Between the end cupboard and the loading bin of a camper cabinet stands an upright, 300 a year, reaching from the floor to the worktop's underside at 728 and from the front frame's inner face back to the van's wall, 380 behind it. Measured from that face, a lift-out hatch lies overhead from 25 to 305 and may hang 0.7 below the worktop; a rail 15 thick and 70 high runs past under the worktop with its front at 353, and a low rail meets the cupboard side at 353 to 368, 14 to 84 high. The bin's shelf meets the other side at 235 to 250 high with half of a 25 kg load, while 55 kg on the worktop can come down through the upper rail. On the cupboard side a steel angle ties the foot to the van's floor; its two countersunk M5 bolts pass through the upright 287 and 313 behind the frame's face, 32 high.

The upright fills the given space as a 380 x 728 mm board of 15 mm birch plywood, with two changes to its top edge. Between 25 and 305 it is cut 2 mm low, so a hatch hanging 0.7 mm still clears it by 1.3 and cannot rock on it.

At the back a notch 27 x 70 takes the upper rail, which sits on the notch's floor. A 5 mm radius relief clears the inside corner and leaves 10 x 15 mm of bearing, so 540 N gives 3.6 MPa. Two screw pilots in the notch's upright edge hold the rail in place.

Three cams and two dowels join the front edge to the frame. The faces have blind holes for the shelf and the low rail, and two countersunk bolt holes near the foot take a floor angle.

CAD program (OpenSCAD, mm):

```openscad
// End divider, drawn lying flat.
//
// x runs back, with the front frame's inner face at x = 40; y runs up from the floor;
// z runs from the bin's side to the end cupboard's.

$fn = 96;

PLY = 15;
HEIGHT = 743;
DEPTH = 420;
TOP = HEIGHT - PLY; // underside of the worktop
FRONT_X = 25; // the front frame stands back to take the folded table
INNER_X = FRONT_X + PLY;
BIN_Z = 235;
// rear rails
RAIL_H = 70;
RAIL_X = 393;
RAIL_SCREW_ZS = [674, 698];
TIE_Z = 14; // behind the cupboards, which stand on the van's floor
RELIEF_R = 5; // room for the router in inside corners
HATCH_X = 65;
HATCH_W = 280;
HATCH_CLEAR = 2; // over the end divider, so that the hatch bears on its ledges alone
CAM_D = 15;
CAM_DEPTH = 12;
CAM_EDGE = 24;
BOLT_HOLE = 8;
BOLT_PILOT = 5;
BOLT_THREAD_L = 11;
CAM_ZS = [100, 364, 604];
CAM_XS = [120, 290];
RAIL_PITCH = 32;
DOWEL_D = 6;
DOWEL_L = 30;
DOWEL_IN = 12;
DOWEL_ZS = [190, 500];
DOWEL_XS = [75, 385];
M5_CLEAR = 5.5;
M5_HEAD = 11.2;
ANGLE_PITCH = 26;
ANGLE_BOLT_Z = 32;
ANCHOR_X = 340;
SCREW_PILOT = 2.5;
SCREW_L = 40;

EPS = 0.01;

// Each face turns its children's z into the ply
module rail_face() translate([0, 0, PLY]) mirror([0, 0, 1]) children();
module front_edge() translate([INNER_X, 0, 0]) rotate([90, 0, 90]) children();
module notch_edge() translate([RAIL_X, 0, 0]) mirror([1, 0, 0]) rotate([90, 0, 90]) children();

function pair(pitch) = [-pitch / 2, pitch / 2];

module drill(points, diameter, depth) {
    for (p = points)
        translate([p[0], p[1], -EPS])
            cylinder(d = diameter, h = depth + EPS);
}

module csk_hole(diameter, head) {
    translate([0, 0, -EPS]) {
        cylinder(d = diameter, h = PLY + 2 * EPS);
        cylinder(r1 = head / 2 + EPS, r2 = 0, h = head / 2 + EPS); // 90 degrees
    }
}

module hatch() {
    translate([HATCH_X, TOP - HATCH_CLEAR])
        offset(r = RELIEF_R) offset(delta = -RELIEF_R)
            square([HATCH_W, 4 * RELIEF_R]);
}

module outline() {
    difference() {
        polygon([
            [INNER_X, 0],
            [DEPTH, 0],
            [DEPTH, TOP - RAIL_H], // notch for the top rail
            [RAIL_X, TOP - RAIL_H],
            [RAIL_X, TOP],
            [INNER_X, TOP],
        ]);
        translate([RAIL_X, TOP - RAIL_H]) circle(r = RELIEF_R);
        hatch();
    }
}

difference() {
    linear_extrude(height = PLY) outline();

    // Front frame: cams, their bolts and dowels
    drill([for (z = CAM_ZS) [INNER_X + CAM_EDGE, z]], CAM_D, CAM_DEPTH);
    front_edge() {
        drill([for (z = CAM_ZS) [z, PLY / 2]], BOLT_HOLE, CAM_EDGE - 4);
        drill([for (z = DOWEL_ZS) [z, PLY / 2]], DOWEL_D, DOWEL_L - DOWEL_IN + 1);
    }

    // Bin shelf
    drill([for (x = CAM_XS) [x, BIN_Z + PLY / 2]], BOLT_PILOT, BOLT_THREAD_L + 1);
    drill([for (x = DOWEL_XS) [x, BIN_Z + PLY / 2]], DOWEL_D, DOWEL_IN);

    // End rail: a cam bolt over a dowel
    rail_zs = [for (dz = pair(RAIL_PITCH)) TIE_Z + RAIL_H / 2 + dz];
    dowel_z = rail_zs[0];
    bolt_z = rail_zs[1];
    rail_face() {
        drill([[RAIL_X + PLY / 2, bolt_z]], BOLT_PILOT, BOLT_THREAD_L + 1);
        drill([[RAIL_X + PLY / 2, dowel_z]], DOWEL_D, DOWEL_IN);
    }

    // Top rail screws
    notch_edge()
        drill([for (z = RAIL_SCREW_ZS) [z, PLY / 2]], SCREW_PILOT, SCREW_L - PLY + 1);

    // Countersunk bolts of the floor anchor
    for (dx = pair(ANGLE_PITCH))
        translate([ANCHOR_X + dx, ANGLE_BOLT_Z, 0])
            csk_hole(M5_CLEAR, M5_HEAD);
}
```
